A quadcopter's box arms are built of 1.5 mm sheet and held together by small spacers, seven to an arm. The same spacer has to serve in two places.
- Across the arm it joins two sides, kept 21 mm apart by a web's edges. One of the three spacers there sits low at the arm's root, some 32 mm below the web, with no edge beside it.
- At the tip it joins two motor plates, kept 21 mm apart by the sides' edges. Here its axis is 2.8 mm from the nearest side's face.
- Wherever sheet edges stand beside it, they, not the spacer, must take the squeeze, so that nothing rattles. The low spacer must bear the squeeze itself, and may not rattle either.
- An M3 x 6 button screw goes in at each end through the sheet, at 0.5 N·m, and comes out again at every repair.
- The spacers show from outside; the customer likes some colour.
- Yearly need: 56,000.

The gap of 2.8 mm to the side's face allows a radius below that, so 5 mm bar fits with 0.3 mm to spare.

At 20.9 mm the spacer is 0.1 mm shorter than the edges beside it. The screws then pull the sheets onto those edges first. Length is held to ±0.05 mm, or the nip would be lost. The low spacer at the arm's root has no such edge. There the sides bend in by 0.05 mm each and close on the spacer, so it doesn't rattle, but it takes the squeeze itself. At 0.5 N·m that is some 830 N, or about 100 MPa on its end faces, against a yield of some 240 MPa in 6061-T6.

Each screw passes 1.5 mm of sheet and enters 4.5 mm, so both ends are threaded M3 for 6 mm. In 6061 these threads stand repeated opening. The tapping hole runs right through.

Turning from bar suits a round part at 56,000 a year. Between two 2.5 mm lands the body is waisted to 4.2 mm, which still leaves a wall of 0.85 mm round the hole at the middle. The lands are 5 mm across up to their 0.2 mm chamfers, and bear on the sheet with a ring 4.6 mm outside and 3.2 mm inside. Anodising in red gives the colour.

The model, in FreeCAD:

```python
"""Standoff. Waisted between two lands, with an M3 thread in each end."""

import FreeCAD as App
import Part
from FreeCAD import Vector

M3 = 3
ARM_INSIDE = 21
POST_D, POST_CHAMFER, POST_MOUTH, TAP_DRILL = 5, 0.2, 3.2, 2.5
STANDOFF_THREAD = 6
STANDOFF_WAIST, STANDOFF_LAND = 4.2, 2.5
NIP = 0.1
STANDOFF_L = ARM_INSIDE - NIP
MOUTH_DEPTH = (POST_MOUTH - M3) / 2  # 90 degree countersink

waist = Part.Arc(
    Vector(POST_D / 2, 0, STANDOFF_LAND),
    Vector(STANDOFF_WAIST / 2, 0, STANDOFF_L / 2),
    Vector(POST_D / 2, 0, STANDOFF_L - STANDOFF_LAND),
).toShape()

# Half section, from the top of the waist round through the bore to its bottom
section = Part.makePolygon([
    Vector(POST_D / 2, 0, STANDOFF_L - STANDOFF_LAND),
    Vector(POST_D / 2, 0, STANDOFF_L - POST_CHAMFER),
    Vector(POST_D / 2 - POST_CHAMFER, 0, STANDOFF_L),
    Vector(POST_MOUTH / 2, 0, STANDOFF_L),
    Vector(M3 / 2, 0, STANDOFF_L - MOUTH_DEPTH),
    Vector(M3 / 2, 0, STANDOFF_L - STANDOFF_THREAD),
    Vector(TAP_DRILL / 2, 0, STANDOFF_L - STANDOFF_THREAD),
    Vector(TAP_DRILL / 2, 0, STANDOFF_THREAD),
    Vector(M3 / 2, 0, STANDOFF_THREAD),
    Vector(M3 / 2, 0, MOUTH_DEPTH),
    Vector(POST_MOUTH / 2, 0, 0),
    Vector(POST_D / 2 - POST_CHAMFER, 0, 0),
    Vector(POST_D / 2, 0, POST_CHAMFER),
    Vector(POST_D / 2, 0, STANDOFF_LAND),
])

profile = Part.Face(Part.Wire([waist] + section.Edges))
standoff = profile.revolve(Vector(0, 0, 0), Vector(0, 0, 1), 360)

result = standoff
Part.show(result)
```
